In a marking head, this piece hangs from two Y runners and carries the whole X axis. With x from the middle and y from the face of the cross beam below: the runners, 27 mm wide, sit on top at x ±58, y −10, each with four M3 threads 20 × 15 mm apart; the beam takes M4 screws at x ±12.5 and ±62.5, y 8.25, and dowels at x ±37.5, y 9. A 42 mm stepper stands on top at x −99, y −6.25, shaft down, and must slide 3 mm to tension its belt round an idler on an M5 screw at x 99. A post for the Y belt stands on top, on two M3 screws at x 10.75, y −10 and −22. The X home switch hangs below on two M3 screws at x 87, y −12 and −31; the flag for the Y home switch lies on top, on two M3 screws at x 88, y −1 and 11. Two cable clips take an M4 screw each, one below at x 99, y −21.5 and one on top at x 91, y −21.5. Moving mass is about 1.5 kg, belt pull up to 60 N, pin thrust 39 N; cover walls stand at x ±124.8. Build rate: 300 a year.

Everything lies on two parallel faces, so a plate of 6061 serves, 227 × 50 × 8 mm, milled and anodised black. Its left end lies about level with the motor's side, 3.8 mm off the cover; its right end stops 7 mm beyond the idler's screw.

The runners sit in channels 1 mm deep. The left one is pushed against a milled edge and sets the direction. The right channel has 1 mm of room on both sides, so an error in rail spacing does not jam the slide.

The beam's first dowel has a reamed hole and its second a slot, which sets X square to Y without a tight tolerance on their distance. Channels, hole and slot come from one set-up.

The motor's pilot and screws stand in slots that let it slide 3 mm. Its screw heads lie sunk 3.5 mm from below, leaving 4.5 mm of plate under them.

The model, in CadQuery:

```python
"""Saddle. y = 0 is the cross beam's face."""

import math
import cadquery as cq

DOWEL_D = 4
DOWEL_SLOT_W, DOWEL_SLIDE = DOWEL_D + 0.03, 1  # the second dowel stands in a slot that points at the first
PLATE_T = 8
GUIDE_H = 13
RUNNER_W = 27
RUNNER_HOLES = [(a, b) for a in (-7.5, 7.5) for b in (-10, 10)]
RUNNER_SINK = 1
RUNNER_ROOM = 1
MOTOR_PILOT = 22
MOTOR_SLIDE = 3
HEAD_SLOT = 6.5
SADDLE_SINK = 3.5
MOTOR_HOLES = [(a, b) for a in (-15.5, 15.5) for b in (-15.5, 15.5)]
BELT_PITCH = 2
BELT_BACK = 0.38
PULLEY_TEETH = 20
PITCH_R = PULLEY_TEETH * BELT_PITCH / (2 * math.pi)
BELT_R = PITCH_R + BELT_BACK
CLAMP_PITCH = 12
BEAM_SCREWS = [(x, 8.25) for x in (-62.5, -12.5, 12.5, 62.5)]
BEAM_DOWELS = [(-37.5, 9), (37.5, 9)]  # they set X square to Y
X_PULLEY_X = 99
X_BELT_Y = BELT_R - GUIDE_H  # from the beam's face: the belt's back lies on the carriage
SADDLE_X0 = -121
SADDLE_X1 = 106
SADDLE_Y0 = -35
SADDLE_Y1 = 15
Y_RUNNER_Y = -10
POST_Y = -16
POST_X = BELT_R + PLATE_T / 2
SENSOR_PITCH = 19
X_SENSOR_AT = (87, -21.5)
Y_FLAG_AT = (88, 5)
Y_RAIL_X = 58
CLIP_REACH = 9.5
CLIP_AT, SADDLE_CLIP_AT = (X_PULLEY_X, -31), (100.5, -21.5)  # under and on the saddle
CLEAR = {3: 3.4, 4: 4.5, 5: 5.5, 6: 6.6, 8: 9}


def around(centre, points):
    return [(centre[0] + x, centre[1] + y) for x, y in points]


RUNNER_SCREWS = [(side * Y_RAIL_X + b, Y_RUNNER_Y + a) for side in (-1, 1) for a, b in RUNNER_HOLES]
POST_SCREWS = [(POST_X, POST_Y + side * CLAMP_PITCH / 2) for side in (-1, 1)]
X_MOTOR_SCREWS = around((-X_PULLEY_X, X_BELT_Y), MOTOR_HOLES)
X_SENSOR_SCREWS = around(X_SENSOR_AT, [(0, -SENSOR_PITCH / 2), (0, SENSOR_PITCH / 2)])
Y_FLAG_SCREWS = around(Y_FLAG_AT, [(0, -CLAMP_PITCH / 2), (0, CLAMP_PITCH / 2)])
CLIP_SCREWS = [(CLIP_AT[0], CLIP_AT[1] + CLIP_REACH), (SADDLE_CLIP_AT[0] - CLIP_REACH, SADDLE_CLIP_AT[1])]
RUNNER_SEATS = [(-Y_RAIL_X - RUNNER_W / 2, RUNNER_ROOM + RUNNER_W / 2 - Y_RAIL_X), (Y_RAIL_X - RUNNER_W / 2 - RUNNER_ROOM, Y_RAIL_X + RUNNER_W / 2 + RUNNER_ROOM)]
RUNNER_HEADS = 3 - RUNNER_SINK

saddle = (
    cq.Workplane("XY")
    .moveTo((SADDLE_X0 + SADDLE_X1) / 2, (SADDLE_Y0 + SADDLE_Y1) / 2)
    .rect(SADDLE_X1 - SADDLE_X0, SADDLE_Y1 - SADDLE_Y0)
    .extrude(PLATE_T)
    .edges("|Z")
    .fillet(3)
)

for x0, x1 in RUNNER_SEATS:
    seat = cq.Workplane("XY").box(x1 - x0, SADDLE_Y1 - SADDLE_Y0, RUNNER_SINK, centered=False)
    saddle = saddle.cut(seat.translate((x0, SADDLE_Y0, PLATE_T - RUNNER_SINK)))

result = (
    saddle
    .pushPoints(RUNNER_SCREWS + POST_SCREWS).circle(CLEAR[3] / 2).cutBlind(PLATE_T)
    .pushPoints(RUNNER_SCREWS).circle(6 / 2).cutBlind(RUNNER_HEADS)
    .pushPoints(POST_SCREWS).circle(6 / 2).cutBlind(3)
    # the reamed hole places the piece, the slot only keeps it from turning
    .pushPoints(BEAM_DOWELS[:1]).circle(DOWEL_D / 2).cutBlind(PLATE_T)
    .pushPoints(BEAM_DOWELS[1:]).slot2D(DOWEL_SLIDE + DOWEL_SLOT_W, DOWEL_SLOT_W).cutBlind(PLATE_T)
    .pushPoints([(-X_PULLEY_X, X_BELT_Y)])
    .slot2D(MOTOR_SLIDE + MOTOR_PILOT + 0.2, MOTOR_PILOT + 0.2)
    .cutBlind(PLATE_T)
    .pushPoints(X_MOTOR_SCREWS).slot2D(MOTOR_SLIDE + CLEAR[3], CLEAR[3]).cutBlind(PLATE_T)
    .pushPoints(X_MOTOR_SCREWS).slot2D(MOTOR_SLIDE + HEAD_SLOT, HEAD_SLOT).cutBlind(SADDLE_SINK)
    .pushPoints(X_SENSOR_SCREWS + Y_FLAG_SCREWS).circle(3 / 2).cutBlind(PLATE_T)
    .pushPoints(BEAM_SCREWS + CLIP_SCREWS).circle(4 / 2).cutBlind(PLATE_T)
    .pushPoints([(X_PULLEY_X, X_BELT_Y)]).circle(5 / 2).cutBlind(PLATE_T)
)
```
